- Clads a structural column at the front corner of a furnace hood, and carries a button station.
- Datum: the outer corner. x runs along the operator's side, y inward, z from the floor.
- The column fills x 75 to 135, y 95 to 155. Roof beams end at z 2,133.
- Below, a base panel is notched to z 945.
- On the operator's side a hood panel meets it at x 165. The rib there has M6 threads at z 1,670, 1,860 and 2,050. Under this panel, from z 1,070 to 1,503, the furnace's cladding lies back at y 165, so the post's side is seen there.
- On the entry end another hood panel meets it at y 165, with M6 threads at z 1,380, 1,710 and 2,040. Each screw holds both panels.
- The station needs two M4 threads 230 apart, upright about z 1,355, and a cable way between them.
- Operators push its buttons all day. 20 are needed a year.

Three visible faces make a channel round the column, so one folded sheet of 2 mm DC01 does it, powder-coated. It stands from 946, 1 above the notched base panel, to a folded cap at 2,140 over the beams.

The entry face is 163.5 deep, which takes it past the column's back at 155. Below the hood panel it has a return of 73 that stiffens it. Above 1,350 the return is cut away, so that the face runs flat to its seam. On the other side a cheek 160 deep closes the post below the hood, and it too gives way to a flat edge above.

Ears with 6.6 holes and notches of 14 alternate along both seams, so each screw clamps both panels. The station's M4 holes are tapped in the sheet at x 82.5, mid-face, with a 20 mm cable hole between them. The cable then runs hidden beside the column.

The part in CadQuery (millimetres):

```python
"""Near entry post."""

import cadquery as cq

HALF_WIDTH = 1080
HEIGHT = 2140
CLEAR = {4: 4.5, 6: 6.6, 8: 9, 10: 11, 12: 13}  # clearance holes by thread
LEG = (60, 60, 4)
TOP_BEAM = (80, 160, 4)
LEG_Y = 955
TIE_HALF = LEG_Y - LEG[0] / 2
TOP_BEAM_Y = TIE_HALF + TOP_BEAM[0] / 2
SHEET = 2
SEAM = 3  # gap between two panels
POST_FOOT = 946
HOOD_INSET = HALF_WIDTH - TOP_BEAM_Y - TOP_BEAM[0] / 2
HOOD_RIB_Z, HOOD_END_RIB_Z = (1650, 2070), (1360, 2070)
ENTRY_POST_X = (2460, 2625)
POST_DEPTH = 165
FURNACE_CHEEK = 160
HOOD_SCREWS_Z = (1670, 1860, 2050)
HOOD_END_SCREWS_Z = (1380, 1710, 2040)
EAR_D = 13
STATION_Z = 1355
STATION_SCREWS = 115
SIDES = (-1, 1)


def block(x, y, z):
    return cq.Workplane("XY", origin=(x[0], y[0], z[0])).box(
        x[1] - x[0], y[1] - y[0], z[1] - z[0], centered=False
    )


def discs(plane, d, points):
    """Round pieces as thick as the sheet, for ears and holes."""
    return plane.pushPoints(points).circle(d / 2).extrude(SHEET)


span = ENTRY_POST_X
width, top = span[1] - span[0], HEIGHT - 2 * SHEET
middle = width / 2
right = width - SEAM / 2
back = POST_DEPTH - SEAM / 2
front_face = cq.Workplane("XZ", origin=(0, SHEET, 0))
end_face = cq.Workplane("YZ")

# A channel round a column, with a cheek on the right and a return behind the left corner
outside = block((0, right), (0, back), (POST_FOOT, top)).edges("|Z").edges("<X or <Y").fillet(2 + SHEET)
inside = (
    block((SHEET, right - SHEET), (SHEET, back - SHEET), (POST_FOOT, top))
    .edges("|Z").edges("<X or <Y").fillet(2)
)
piece = outside.cut(inside).cut(
    block((HOOD_INSET - 2, width), (FURNACE_CHEEK, POST_DEPTH), (POST_FOOT, top))
)

# Folded top
lid = (
    cq.Workplane("YZ", origin=(5, 0, 0))
    .moveTo(0, top - 5)
    .lineTo(0, HEIGHT - 2 - SHEET)
    .tangentArcPoint((2 + SHEET, HEIGHT), relative=False)
    .lineTo(POST_DEPTH, HEIGHT)
    .lineTo(POST_DEPTH, HEIGHT - SHEET)
    .lineTo(2 + SHEET, HEIGHT - SHEET)
    .tangentArcPoint((SHEET, HEIGHT - SHEET - 2), relative=False)
    .close()
    .extrude(right - 10)
)
piece = piece.union(lid)

# above the return the end face runs on flat to its seam
above = (HOOD_END_RIB_Z[0] - 10, top)
ears = [(POST_DEPTH, z) for z in HOOD_END_SCREWS_Z[1::2]]
notches = [(POST_DEPTH, z) for z in HOOD_END_SCREWS_Z[::2]]
piece = (
    piece.cut(block((0, HOOD_INSET), (POST_DEPTH - 8, POST_DEPTH), (above[0] - SHEET, top)))
    .union(block((0, SHEET), (POST_DEPTH - 8, back), above))
    .union(discs(end_face, EAR_D, ears))
    .cut(discs(end_face, CLEAR[6], ears))
    .cut(discs(end_face, EAR_D + 1, notches))
)

# Under each screw head one panel has an ear with the hole and its neighbour a notch, in turn.
above = (HOOD_RIB_Z[0] - 10, top)
ears = [(width, z) for z in HOOD_SCREWS_Z[::2]]
notches = [(width, z) for z in HOOD_SCREWS_Z[1::2]]
piece = (
    piece.cut(block((right - 5, right), (0, FURNACE_CHEEK), (above[0] - SHEET, top)))
    .union(block((right - 5, right), (0, SHEET), above))
    .union(discs(front_face, EAR_D, ears))
    .cut(discs(front_face, CLEAR[6], ears))
    .cut(discs(front_face, EAR_D + 1, notches))
)

# Station holes
piece = piece.cut(
    discs(front_face, 4, [(middle, STATION_Z + s * STATION_SCREWS) for s in SIDES])
).cut(discs(front_face, 20, [(middle, STATION_Z)]))  # cable

result = piece
```
